A go-kart's engine pulley has a sliding half, and this sleeve is its backbone. All heights are from its nose, which stops on the fixed sheave when the pulley is closed. It carries a 4 mm sheave with a 52 mm hole, whose back lies at 7.6 mm, and a 2.5 mm roller plate with a 52 mm hole, whose underside lies at 25.2 mm. At 52.3 mm the sleeve stops under a drive plate. Above the roller plate, three rollers rest against it at idle and need it no more than 52 mm across. Inside, it slides over a dry bush, up to 46.85 mm across, fixed to the post. It also holds a second bush, 46.75 mm across and 9 mm long, at its far end, where the post is 34.75 mm. Between the bushes a spring, up to 46.7 mm across, pushes the second bush outward with 270 to 550 N. The yearly need is 30,000.

Sheave and roller plate must stay square to the sliding axis, so each gets a turned shoulder. The sleeve is S355, which welds well, and is turned from thick tube. Its 54 mm middle runs from 7.6 to 25.2 mm, and a 51.9 mm neck at each end takes a 52 mm hole.

The main bore is 47 mm. That leaves at least 0.15 mm of play on the post's bush and 0.3 mm on the spring, both on diameter. At the far end the bore narrows to 46.67 mm over 9 mm, so the second bush is pressed in with 0.08 mm.

A lip 1.5 mm thick, with a 41 mm opening, stops that bush. The spring's 550 N shears it with only 550 / (π × 46.7 × 1.5) = 2.5 MPa. The opening clears the 34.75 mm post.

The bores are finished after welding, which would otherwise pull them out of round.

The model, in FreeCAD:

```python
"""Hub."""

from math import cos, radians, sqrt, tan
import FreeCAD as App
import Part
from FreeCAD import Vector

BELT_W = 22.2
CORD = 2.8
FLANK = 13  # half the angle of the grooves and of the seated belt
LOW_DRIVER = 37
HIGH = 65.5
IDLE_GAP = 1.5
TAPER = tan(radians(FLANK))
PITCH_W = BELT_W - 2 * CORD * TAPER
DRIVER_TRAVEL = IDLE_GAP + 2 * (HIGH - LOW_DRIVER) * TAPER
SHEET, CHAMFER = 2.5, 0.5  # roller plate; turned edges
PLAY = 0.25
WELD_GAP = 0.1
SHEAVE_H, SHEAVE_T, CONE_START = 14, 4, 28  # heavy sheet, as the belt bends it at its weld once a turn
COVER_TOP = 92
COVER_T = 3
HUB_D, HUB_NECK_D = 54, 52  # a neck at each end, for sheave and roller plate
HUB_BORE, HUB_LIP_D, HUB_LIP = 47, 41, 1.5  # the bore holds the guide bushes and the return spring
GUIDE_L = 9
HUB_TIGHT = 0.08
ROLLER_D = 27
WAIST_D = 16
WAIST_L = 15.6
RAMP = 45
RAMP_KNEE = 38.5
RAMP_T = 8
RAMP_SLOPE = tan(radians(RAMP))
NOSE = PITCH_W - 2 * (HIGH - CONE_START) * TAPER  # the hub's nose stops the sheaves this far apart
MOVABLE_Z = SHEAVE_H + NOSE + DRIVER_TRAVEL
PLATE_Z = COVER_TOP - COVER_T - RAMP_T  # underside of the drive plate, and the hub's stop at idle
ROLLER_R = sqrt(HUB_NECK_D**2 - WAIST_L**2) / 2 + ROLLER_D / 2  # at idle the flanges lie on the hub
ROLLER_Z = PLATE_Z - (ROLLER_R - RAMP_KNEE) * RAMP_SLOPE - WAIST_D / 2 / cos(radians(RAMP))
TRACK_Z = ROLLER_Z - ROLLER_D / 2
GUIDE_OUTSIDE = HUB_BORE - PLAY


def turned(*corners):
    """A body of revolution through corners (r, z)."""
    points = [Vector(r, 0, z) for r, z in corners]
    profile = Part.Face(Part.makePolygon(points + points[:1]))
    return profile.revolve(Vector(0, 0, 0), Vector(0, 0, 1), 360)


bore, tight, neck = HUB_BORE / 2, (GUIDE_OUTSIDE - HUB_TIGHT) / 2, (HUB_NECK_D - WELD_GAP) / 2
seat, track, top = NOSE + SHEAVE_T, NOSE + TRACK_Z - SHEET - MOVABLE_Z, NOSE + PLATE_Z - MOVABLE_Z
lip = top - HUB_LIP

result = turned((bore + CHAMFER, 0), (neck, 0), (neck, seat), (HUB_D / 2, seat), (HUB_D / 2, track), (neck, track), (neck, top - CHAMFER), (neck - CHAMFER, top),
                (HUB_LIP_D / 2, top), (HUB_LIP_D / 2, lip), (tight, lip), (tight, lip - GUIDE_L), (bore, lip - GUIDE_L), (bore, CHAMFER))
Part.show(result)
```
